Two angular-contact bearings carry a hanging lead screw. They lie in a pocket in an aluminium block, 22 mm across and exactly as deep as the pair, and this piece keeps them from lifting out. The screw's axis is the datum. The inner rings are 12.5 across and turn, together with a 12.4 mm lock nut that stands above them. The block's top is 44 wide and reaches 20 in front of the axis; it has two M3 threads, 17 either side of it. In normal work the screw's load pulls the bearings down into the pocket; if the nut overruns onto its end stop, the screw pushes them up with as much as 1320 N, which is the motor's full 1.2 N m at slow speed through a 2 mm lead of 35% efficiency. We need 120 a year.

Only an overrun loads this plate. Then 1320 N on the rings, held by screws 17 either side, bends the 22 mm of metal beside the hole at about 210 MPa. 3 mm of 5052-H32 sheet yields at about 195 MPa and would stay bent, so the plate must be made of 3 mm 6061-T6, which yields at about 275 MPa, laser cut and deburred.

The hole is the one size that matters. At 18 mm it covers the outer rings by 2 mm all round, and stays 2.75 mm clear of the turning inner rings and the lock nut. The outline is 44 x 40 with 8 mm corners: as wide as the block, level with its front, and symmetrical about the axis, so it cannot be fitted the wrong way round. The screws pass 3.4 mm holes.

The pocket is as deep as the bearings, so the plate lies on the block and may not quite touch the rings. Tolerances could leave up to about 0.2 mm of end play. I accept that, because the load does not reverse in normal work.

The model, in CadQuery:

```python
"""Bearing retainer."""

import cadquery as cq

CLEARANCE = {3: 3.4, 4: 4.5, 5: 5.5, 6: 6.6, 8: 9}
RETAINER = (44, 40, 3)
RETAINER_SCREWS = [(-34 / 2, 0), (34 / 2, 0)]

plate = (
    cq.Workplane("XY")
    .box(*RETAINER, centered=(True, True, False))
    .edges("|Z")
    .fillet(8)
    .faces(">Z")
    .workplane(origin=(0, 0, 0))
    .hole(18)
    .pushPoints(RETAINER_SCREWS)
    .hole(CLEARANCE[3])
)

result = plate
```
